A small gearmotor lies in an open cradle and needs something to hold it down and keep fluff out of its gears. Take the shaft's axis and the gearbox's front face as datum. The motor is 12 mm wide and its flat top is 5 mm above the axis. The open gearbox is 9 mm long and the can another 15; the can's sides are round, which leaves its flat top 6.6 mm wide. The first 3 mm are covered by another part, which needs to reach 3 mm back and no more. Two posts stand 9.6 mm to each side of the axis, 13 mm behind the face; their tops, like the cradle's walls, are 4.2 mm above the axis and take 2.2 mm screws. The motor's stall torque is 0.057 N m. It runs indoors, and 600 clamps a year are needed.

Stall torque over the motor's width of 12 mm lifts the plate with only 5 N. The screws bend it more: to draw the ears down 0.4 mm onto the posts, over the can's 6.6 mm flat, takes about 27 N at each and puts 21 MPa into the ABS, which bears some 40. So a 2 mm plate, 1.6 mm thick over the motor, is enough. It is 19 mm long and starts 3.5 mm behind the gearbox's face, which covers the open gears and bears on the can as well.

The plate must press on the motor before it meets the cradle. Its rim ends 4.6 mm above the axis, 0.4 mm clear of the posts, while a shallow recess 12.4 mm wide rests on the motor's top at 5 mm. The recess's edges stand clear of the can's round sides, so it is the two screws that keep the plate square on the motor.

Round ears 6 mm wide carry the 2.5 mm screw holes. It is printed solid in ABS, lying on its top. The recess then faces up and needs no support, and the layers run from ear to ear, the way the screws bend it.

The model, in CadQuery:

```python
"""Motor clamp. Draws the motor down into its cradle, and covers its open gears.

x runs along the shaft's axis, with x = 0 at the screws, 13 mm behind the gearbox's front face; z is the height above the axis.
"""

import cadquery as cq

PLAY = 0.2  # a side, between the recess and the motor's full width
CLEAR_D = 2.5
MOTOR_W = 12
MOTOR_H = 10
MOTOR_L = 26
CRADLE_TOP = 4.2
CLAMP_Y = 9.6
CLAMP_L = 19
CLAMP_GAP = 0.4
CLAMP_TOP = 6.6

low = CRADLE_TOP + CLAMP_GAP
ears = (
    cq.Workplane("XY", origin=(0, 0, low))
    .slot2D(2 * CLAMP_Y + 6, 6, 90)
    .extrude(CLAMP_TOP - low)
)
clamp = (
    cq.Workplane("XY", origin=(0, 0, low))
    .rect(CLAMP_L, MOTOR_W + 3.2)
    .extrude(CLAMP_TOP - low)
    .edges("|Z")
    .fillet(1)
    .union(ears)
    .cut(cq.Workplane("XY").box(MOTOR_L, MOTOR_W + 2 * PLAY, MOTOR_H))
    .faces(">Z")
    .workplane(origin=(0, 0, CLAMP_TOP))
    .pushPoints([(0, CLAMP_Y), (0, -CLAMP_Y)])
    .hole(CLEAR_D)
)

result = clamp
```
